- Closes the space round the front of a chiller's condenser. Without it the fan's warm air would come forward round the fins and be drawn in again.
- Datum: centre of the fins' front face, 160 mm wide and 250 mm high, which must stay open to the air.
- The fins stand between two end plates. Above and below them, after a gap of 1 mm, runs the edge of a sheet shroud. Plates and shroud end level with the fins' front.
- The space to close is bounded by painted side panels 114 mm to each side, and by the base and a shelf 148.5 mm below and above.
- In front, flanges of the side panels leave 13 mm of depth.
- The part is glued to the underside of the shelf.
- The side panels are fitted later and slide into place.
- The fins reach about 63 °C. Pressure from the fan is slight.
- 2,000 a year.

Five kinds of sheet part meet here, none of them exactly placed. Soft foam takes up their differences and gives way when the side panels slide on, where a metal frame would need gaps or its own seals. A flat frame is cut in one stroke of a steel-rule die.

The outside is 232 × 297 mm. The side panels stand 228 mm apart and thus squeeze the foam by 2 mm on each side. Cut to exactly 228 mm, it would have no squeeze: a panel that stands 0.5 mm too far out, or a frame cut 1 mm too small, would leave a slit for the warm air. Even with both at once, 2 - 0.5 - 1 / 2 = 1 mm of squeeze now remains. The height is exactly that of the space, and the lower edge is glued to the base as the upper one is to the shelf, which closes both joints without squeeze. A frame 4 mm too tall would bow instead: its uprights, only 12 mm thick, could leave the fins by 2 / π × √(297 × 4) = 22 mm. The nuts of the two front feet stand 2 mm up under the lower edge and press into it; the glue round them holds it down. The frame is 37 mm wide at the sides and 24.5 mm above and below.

The window is 158 × 248 mm, 1 mm smaller than the fins on every side. The foam thus covers the 1 mm gap between fins and shroud, through which the fan would otherwise draw room air past the fins. It costs little intake: 158 × 248 / (160 × 250) leaves 98 % of the face open. The panels push the frame's sides inward by up to 2 mm each, and 154 × 248 / (160 × 250) still leaves 95 %.

At 12 mm thick it nearly fills the depth, with 1 mm left to the flanges in front, and is stiff enough to stand upright.

The part in CadQuery (millimetres):

```python
"""Baffle."""

import cadquery as cq

HALF = 115
SKIN = 1
BASE_T = 2.5
FOOT_H = 14
FLOOR = FOOT_H + BASE_T
SHELF_Z = 313.5
FIN_HALF = 80
ROWS = 10
ROW = 25
BAFFLE_SQUEEZE = 2  # a side, by the side panels; base and shelf are glued on without squeeze
BAFFLE, BAFFLE_T = [(2 * (HALF - SKIN + BAFFLE_SQUEEZE), SHELF_Z - FLOOR, 2), (2 * FIN_HALF - 2, ROWS * ROW - 2, 2)], 12  # outline and window

(width, height, radius), (window_width, window_height, window_radius) = BAFFLE

window = (
    cq.Workplane("XY")
    .rect(window_width, window_height)
    .extrude(BAFFLE_T)
    .edges("|Z")
    .fillet(window_radius)
)

baffle = (
    cq.Workplane("XY")
    .rect(width, height)
    .extrude(BAFFLE_T)
    .edges("|Z")
    .fillet(radius)
    .cut(window)
)

result = baffle
```
